- Catch ring of a holding brake on a robot joint's motor shaft, ahead of a 100 to 1 reducer.
- Datum: the shaft's axis. The shaft is 65 mm across.
- The ring is pressed between a brass spacer (65.2 to 68.5 mm across) and a wave spring (65.6 to 78 mm) with 340 N, greased, friction 0.15. It must slip when the load is too high.
- A pin stands at 46 mm radius, parallel to the shaft. Its 4 mm stem always crosses the ring's plane and must run free. Its 8.5 mm collar rises into that plane to lock, but only once the shaft turns at under 150 rpm. Below the collar the pin is 5 mm steel, and the ring meets it 7 mm out of its guide.
- Once locked, the joint may sink by 0.6° at most.
- Room along the shaft for the ring: 2 mm.
- Yearly need: 100.

The ring slips at 340 N × 0.15 × (33.4 + 35.9 mm) = 3.5 N m, which is 350 N m at the joint. A tooth that is caught must also stop the ring's own swing, 0.005 J at 150 rpm.

Two radii follow from the pin. The teeth end at 43.4 mm, 0.6 mm short of the stem. Between them the edge lies at 40.75 mm, 1 mm inside the collar. The raised collar therefore overlaps a tooth by 1.65 mm.

Six teeth stand 60° apart. Through the reducer that is 0.6° at the joint, the limit allowed.

Each tooth is 6 mm wide. 3.5 N m gives 82 N at the collar and about 13 MPa at the tooth's root. The pin bends by only 1 mm per 56 kN, so stopping the swing makes this a blow of up to 840 N and about 133 MPa. Stainless 304 yields at about 205 MPa, so 1.9 mm sheet holds and fits the room.

The 65.3 mm bore lets the ring turn on the shaft when it slips. Stainless 304 needs no coating, which the rubbing faces would wear off. The flat outline is laser-cut and deburred.

CAD program (build123d, mm):

```python
"""Large brake star."""

from dataclasses import dataclass
from build123d import *

STAR_SHEET = 1.9
STAR_TEETH = 6
STAR_LIFT = 6
SHIM = 1
WAVE_FITTED = 2.2
PIN_STEM = 4
PIN_COLLAR = 8.5
BOARD_LIFT = 19
HEAD_HEIGHT = 2
HEAD_GAP = 0.5
TUBE_STEP = 1
TUBE_HUB = (4.5, 6)
CAN_LIP = 1.5
FLOAT = 1.5


@dataclass(frozen=True)
class Socket:
    """Where two pieces of the arm meet: a spigot in a bore, with a circle of radial screws under a rubber band. The bore opens toward +z."""
    name: str
    d: float
    bore: float
    depth: float
    band: float
    screw: int
    length: int
    screws: int
    screw_z: float  # two diameters or so behind the mouth

    rebate = property(lambda s: s.d - 3)


LARGE_SOCKET = Socket("Large", 149, 138, 15.5, 14, 4, 12, 16, -8.2)


@dataclass(frozen=True)
class Reducer:
    """Hollow strain wave unit of the high-torque series, 100 to 1, with its crossed roller output bearing"""
    size: int
    steady: float  # N m: its limit for average torque
    peak: float  # and for repeated peaks
    od: float
    flange: float
    pcd: float
    screw: int
    body: float
    depth: float
    out_z: float
    length: float
    bore: float
    shaft: float
    out_d: float
    out_pcd: float
    out_screw: int
    in_d: float
    in_pcd: float
    in_screw: int
    grams: tuple


@dataclass(frozen=True)
class Motor:
    """Frameless 48 V torque motor"""
    od: float
    stack: float
    length: float
    gap_d: float
    bore: float
    torque: float
    amps: float
    grams: tuple


@dataclass(frozen=True)
class Joint:
    """One size of joint. Heights are from the reducer's seat toward the cap, but for seat itself, out_face and ring_top, which are from the housing's end."""
    name: str
    socket: Socket
    reducer: Reducer
    motor: Motor
    bearing: tuple  # bore, outside, width, grams
    snap_ring: tuple  # groove, thickness
    can: float
    can_flange: float
    shaft_bore: float
    shaft_floor: float
    tube: tuple  # outside, wall, and the outside of its bearing
    tracks: tuple  # radii at which the motor's and the output's encoder are read
    board: float
    board_bore: float
    wall: float
    cap: tuple  # depth on the axis, slant of its rim, screw, screws, first angle
    screws: tuple  # lengths at the reducer's flange, its output, its input and the cap
    speed: float
    peak: float  # N m at the driver's current limit
    plugs: tuple  # x of the bus's two plugs on the board
    lead: float  # diameter of each of the motor's leads
    wave: tuple  # the brake's wave spring: outside, thickness, waves, newtons as fitted
    shim: float  # outside of the ring behind it
    preload: tuple  # the rear bearing's wave washer: thickness, waves, newtons as fitted
    flat_plugs: bool = False  # right-angle plugs, where the cap is too low for upright ones

    d = property(lambda j: j.socket.d)
    rated = property(lambda j: min(j.reducer.steady, round(j.motor.torque * RATIO * EFFICIENCY)))
    seat = property(lambda j: j.reducer.flange + j.reducer.screw + 0.5)
    out_face = property(lambda j: j.seat - j.reducer.out_z)
    ring_top = property(lambda j: j.seat + j.can_flange + 14)
    input_end = property(lambda j: j.reducer.length - j.reducer.out_z - 1)
    stack_z = property(lambda j: j.input_end + 2.5)
    floor_z = property(lambda j: j.stack_z + (j.motor.stack + j.motor.length) / 2 + 2)
    bearing_top = property(lambda j: j.floor_z + j.bearing[2])
    rear = property(lambda j: j.bearing_top + FLOAT + CAN_LIP)
    clip_z = property(lambda j: j.rear + STAR_LIFT + STAR_SHEET + WAVE_FITTED + SHIM)
    board_z = property(lambda j: j.rear + BOARD_LIFT)
    shaft_end = property(lambda j: j.board_z - HEAD_HEIGHT - HEAD_GAP)
    pin_r = property(lambda j: j.bearing[1] / 2 + 3.5)
    post_r = property(lambda j: j.pin_r + 1)
    tube_seat = property(lambda j: j.tube[0] - TUBE_STEP)
    tube_z = property(lambda j: -j.socket.depth - TUBE_HUB[1])  # from the housing's end


RATIO, EFFICIENCY = 100, 0.8
LARGE = Joint("Large", LARGE_SOCKET, Reducer(32, 281, 433, 142, 11, 132, 5, 115, 32.5, 25, 65.5, 36, 44, 97, 72, 5, 54, 45, 4, (3060, 900, 400)),
              Motor(100, 22, 34, 75, 62, 3.5, 13, (375, 300, 240)), (65, 85, 10, 130), (63.2, 1.5), 122, 4, 56, 8, (30, 1.5, 37), (26.5, 17.5), 110, 28, 4.5, (30, 12, 4, 6, 30), (25, 12, 12, 12),
              120, 400, (-37.2, 22.4), 3, (78, 0.74, 4, 340), 85, (0.5, 6, 100))


def drill(bores):
    """Cuts the holes from the part that is being built. Threads are plain, at their major diameter."""
    tools = []
    for b in bores:
        r = b.d / 2
        if b.tap:
            wall = [(b.tap / 2, -0.1), (b.tap / 2, b.thread)] + [(r, b.thread), (r, b.depth)] * (b.depth > b.thread)
        else:
            wall = [(b.sink / 2, -2), (b.sink / 2, 0), (r, b.sink / 2 - r), (r, b.depth)] if b.sink else [(r, 0), (r, b.depth)]
        tip = 0.3 * b.d if (b.ream or b.pointed) and not b.through else 0
        outline = Wire.make_polygon([(x, 0, z) for x, z in ((0, wall[0][1]), *wall, (0, b.depth + tip))])
        tools.append(Plane(origin=b.at, z_dir=b.along) * Solid.revolve(Face(outline), 360, Axis.Z))
    add(tools, mode=Mode.SUBTRACT)


def plate(outline, thickness, bores=()):
    with BuildPart() as piece:
        extrude(outline, amount=thickness, dir=(0, 0, 1))
        if bores:
            drill(bores)
    return piece.part


def star_outline(j):
    tip = j.pin_r - PIN_STEM / 2 - 0.6
    with BuildSketch() as star:
        Circle(tip)
        with BuildSketch(mode=Mode.SUBTRACT):
            Circle(tip + 1)
            Circle(j.pin_r - PIN_COLLAR / 2 - 1, mode=Mode.SUBTRACT)
            with PolarLocations(tip, STAR_TEETH):
                Rectangle(12, 6, mode=Mode.SUBTRACT)
        Circle(j.bearing[0] / 2 + 0.15, mode=Mode.SUBTRACT)
    return star.sketch


j = LARGE

result = plate(star_outline(j), STAR_SHEET)
```
